A small motor's stator has 18 slots, and each needs its open side closed so that no copper can touch steel or reach the rotor. Radii are from the motor axis.

- Slot: opens through a 2 mm mouth between radius 25.6 and 26.7 mm. Nothing may enter the mouth.
- Insulating liner already in the slot: its inner faces stand 5.23 mm apart at radius 28.9 mm and 6.15 mm at 31.5 mm, and it is open toward the mouth.
- Steel stack: 70 mm long. The liner stands 2 mm out at each end.
- Coil: 0.9 mm enamelled wire, drawn in from one end together with this piece, then varnished.
- 160 V bus; the winding is switched off at 130 °C.
- 5,400 a year.

A flat strip would close the mouth but leave a seam at each edge where a wire could reach steel. I make the piece a cap: an arch toward the mouth with two legs that run down inside the liner. The straight legs lap the liner by 2.6 mm, and the coil behind presses them against it.

Polyester film 0.25 mm thick insulates 160 V easily and takes little room from the copper. It is cut to strips and folded hot over a form, which needs no mould.

The arch has an outside radius of 2.66 mm, and its crown stands at radius 26.74 mm, just behind the mouth. The legs follow the slot's 10 degree flanks out to 31.5 mm. At 74 mm long the cap ends flush with the liner, 2 mm beyond the steel at both ends, where the wires bend.

CAD program (CadQuery, mm):

```python
"""Slot wedge. A cap of film whose legs lap inside the liner's."""

import math
import cadquery as cq

STACK_L = 70
SLOTS = 18
SLOT_AT = 32.2
SLOT_R = 3.4
WEDGE_AT = 29.4
WEDGE_TO = 31.5
WEDGE_R = SLOT_R - (SLOT_AT - WEDGE_AT) * math.sin(math.pi / SLOTS)
LINER_T = 0.25
CUFF = 2


def leg(inset):
    """Crown of the arch, then foot and tip of its upper leg, which lies this inset from the slot's flank."""
    flank = math.pi / SLOTS
    r = WEDGE_R - inset
    crown = (WEDGE_AT - r, 0)
    foot = (WEDGE_AT - r * math.sin(flank), r * math.cos(flank))
    tip = (WEDGE_TO, foot[1] + (WEDGE_TO - foot[0]) * math.tan(flank))
    return crown, foot, tip


crown_out, foot_out, tip_out = leg(LINER_T)
crown_in, foot_in, tip_in = leg(2 * LINER_T)

wedge = (
    cq.Workplane("XY", origin=(0, 0, -CUFF))
    .moveTo(*tip_out)
    .lineTo(*foot_out)
    .threePointArc(crown_out, (foot_out[0], -foot_out[1]))
    .lineTo(tip_out[0], -tip_out[1])
    .lineTo(tip_in[0], -tip_in[1])
    .lineTo(foot_in[0], -foot_in[1])
    .threePointArc(crown_in, foot_in)
    .lineTo(*tip_in)
    .close()
    .extrude(STACK_L + 2 * CUFF)
)

result = wedge
```
